The thumb of an artificial hand is moved by a link, and this small journal joins the two and sets where the thumb's tip stands. The link is steel, 3 mm thick, with a 6 mm eye; it swings on the journal at every grasp, about 300 a day. Its line passes 11.4 mm from the thumb's pivot, and the tip is 63.5 mm from that pivot. The tip must be adjustable by at least 2.5 mm either way, both when new and as the joints wear.

The thumb offers a flat face with one M3 thread. Tools come only from the link's side, through a 12 mm hole. The link can load the journal with 435 N. 200 a year.

To move the tip by 2.5 mm, the joint has to shift by 2.5 x 11.4 / 63.5 = 0.45 mm. The journal therefore has its screw hole 0.5 mm off centre, and a quarter turn either way gives 2.8 mm at the tip.

The journal is 5.96 mm across and 3.6 mm long, so the link has 0.6 mm of end play in all and stays free when the screw is tight. Over it stands a hexagon, 8 mm across flats and 1.5 mm high. A box spanner holds it while a key tightens the screw, and it keeps the link from sliding off.

A 3.1 mm hole leaves 0.9 mm of wall at the thin side. At full load the link tries to turn the piece with only 435 x 0.5 = 218 N mm, which the screw's clamping has to hold.

Phosphor bronze runs well in a steel eye with grease. The journal is turned from bar; hexagon and hole are milled.

CAD program (CadQuery, mm):

```python
"""Eccentric. The cross link's journal on the thumb. A spanner turns it, and its screw clamps it."""

import math

import cadquery as cq

RUN = 0.04  # a running fit, off the shaft
LINK_T = 3
LINK_PLAY = 0.3
ECCENTRIC_D = 6
ECCENTRIC_THROW = 0.5
ECCENTRIC_BORE = 3.1
ECCENTRIC_HEX = (8, 1.5)
ECCENTRIC_L = LINK_T + 2 * LINK_PLAY

eccentric = (
    cq.Workplane("XY")
    .circle((ECCENTRIC_D - RUN) / 2)
    .extrude(ECCENTRIC_L)
    .faces(">Z")
    .workplane(origin=(0, 0, 0))
    .polygon(6, ECCENTRIC_HEX[0] / math.cos(math.pi / 6))
    .extrude(ECCENTRIC_HEX[1])
    .faces(">Z")
    .workplane(origin=(0, 0, 0))
    .center(ECCENTRIC_THROW, 0)
    .hole(ECCENTRIC_BORE)
)

result = eccentric
```
